A drone's camera gimbal pitches about a horizontal axis. This piece holds the bearing at the undriven end, on rubber mounts. Take the pitch axis as the height datum and the plane through both mounts as the datum along the axis.

- Mounts: two, 10 mm in diameter, 29 mm either side of the axis, tops level with it, each with an upright M3 screw.
- Bearing: 4 x 9 x 4 mm, its inner side 2 mm inboard of the mounts' plane. A washer and screw head stand 2.3 mm out from its outer side; the axle inboard is 5.4 mm thick.
- Room: from 9.5 mm inboard to 7.5 mm outboard.
- The moving ring carries two 8 mm rubber bumpers, 46 mm from the axis and 26 degrees below level on either side. They reach from the inboard limit to 0.5 mm outboard. This piece must stop them just past 20 degrees of pitch, with up to 120 N.

Outdoor use; 50 a year.

The mounts' tops are level with the pitch axis, so the piece is a low bridge with the bearing's boss in its middle, half above and half below the mounting face. It is milled from 6061-T6, 11 mm deep along the axis, with the mounts' screws in mid-depth.

The boss is 18 mm across, 4.5 mm of metal round the bearing. The seat is bored 7.5 mm deep from outside: 4 mm for the bearing, the rest to sink washer and screw head. A 7.8 mm hole behind it leaves a lip for the outer ring and clears the axle. The seat is 0.01 mm under size, for a light press.

Each foot runs on into a horn that reaches 49 mm from the axis, with its underside at axis height. A bumper touches it when its centre is 4 mm below, at 26 - 5 = 21 degrees. The horn tapers from 7 to 3 mm, following the bending. The weakest section is at the mount's screw hole, where 120 N x 17 mm / 62 mm³ gives 33 MPa.

The model, in FreeCAD:

```python
"""Idler cradle. y is up, from the pitch axis; damper_x (the mounts' plane), pitch_bearing_x, cradle_in and cradle_out are measured along that axis from the gimbal's middle."""

import math

import FreeCAD as App
import Part
from FreeCAD import Vector

clear = {2: 2.4, 2.5: 2.9, 3: 3.4, 4: 4.5}  # ISO 273 clearance holes
lead_in = 0.3
damper_x = 66.5
damper_y = 29
cradle_in = 61
cradle_out = 72
cradle_height = 7
cradle_foot = 34
bearing = (4, 9, 4)  # 684: bore, outside, width
bearing_seat = bearing[1] - 0.01  # N7, in the idler cradle, which floats on its dampers
horn_reach = 49
horn_tip = 3
pitch_bearing_x = 64.5
shoulder_d = 7.8


def rims(piece, d):
    """The round edges of that diameter, from the lowest to the highest."""
    round_edges = [e for e in piece.Edges if isinstance(e.Curve, Part.Circle) and abs(2 * e.Curve.Radius - d) < 0.001]
    return sorted(round_edges, key=lambda e: e.CenterOfMass.z)


def cradle_blank(disc):
    """A bridge over two dampers: its outer face at z = 0, the gimbal toward -z."""
    r = disc / 2
    fillet = 3.2

    def corner(side, y, up):
        """Start, middle and end of the fillet from the disc to the bar's edge at y."""
        cy = y + up * fillet
        centre = Vector(side * math.sqrt((r + fillet) ** 2 - cy ** 2), cy, 0)
        on_disc = centre * (r / (r + fillet))
        on_bar = Vector(centre.x, y, 0)
        toward = (on_disc + on_bar) * 0.5 - centre
        middle = centre + toward * (fillet / toward.Length)
        return on_disc, middle, on_bar

    top_right = corner(1, cradle_height, 1)
    top_left = corner(-1, cradle_height, 1)
    low_right = corner(1, 0, -1)
    low_left = corner(-1, 0, -1)
    foot_right = Vector(cradle_foot, 0, 0)
    head_right = Vector(cradle_foot, cradle_height, 0)
    foot_left = Vector(-cradle_foot, 0, 0)
    head_left = Vector(-cradle_foot, cradle_height, 0)

    outline = [
        Part.Arc(low_left[0], Vector(0, -r, 0), low_right[0]),
        Part.Arc(*low_right),
        Part.LineSegment(low_right[2], foot_right),
        Part.LineSegment(foot_right, head_right),
        Part.LineSegment(head_right, top_right[2]),
        Part.Arc(*reversed(top_right)),
        Part.Arc(top_right[0], Vector(0, r, 0), top_left[0]),
        Part.Arc(*top_left),
        Part.LineSegment(top_left[2], head_left),
        Part.LineSegment(head_left, foot_left),
        Part.LineSegment(foot_left, low_left[2]),
        Part.Arc(*reversed(low_left)),
    ]
    face = Part.Face(Part.Wire([curve.toShape() for curve in outline]))
    blank = face.extrude(Vector(0, 0, cradle_in - cradle_out))
    for side in (1, -1):
        blank = blank.cut(Part.makeCylinder(clear[3] / 2, 30, Vector(side * damper_y, -15, damper_x - cradle_out), Vector(0, 1, 0)))
    return blank


horn = Part.Face(Part.makePolygon([
    Vector(cradle_foot, 0, 0),
    Vector(horn_reach, 0, 0),
    Vector(horn_reach, horn_tip, 0),
    Vector(cradle_foot, cradle_height, 0),
    Vector(cradle_foot, 0, 0),
])).extrude(Vector(0, 0, cradle_in - cradle_out))

cradle = cradle_blank(18)
cradle = cradle.multiFuse([horn, horn.mirror(Vector(0, 0, 0), Vector(1, 0, 0))]).removeSplitter()
cradle = cradle.cut(Part.makeCylinder(shoulder_d / 2, 30, Vector(0, 0, -15)))
seat_depth = cradle_out - pitch_bearing_x
cradle = cradle.cut(Part.makeCylinder(bearing_seat / 2, seat_depth, Vector(0, 0, -seat_depth)))  # seat of a 684 bearing
cradle = cradle.makeChamfer(lead_in, [rims(cradle, bearing_seat)[-1]])

result = cradle
Part.show(result)
```
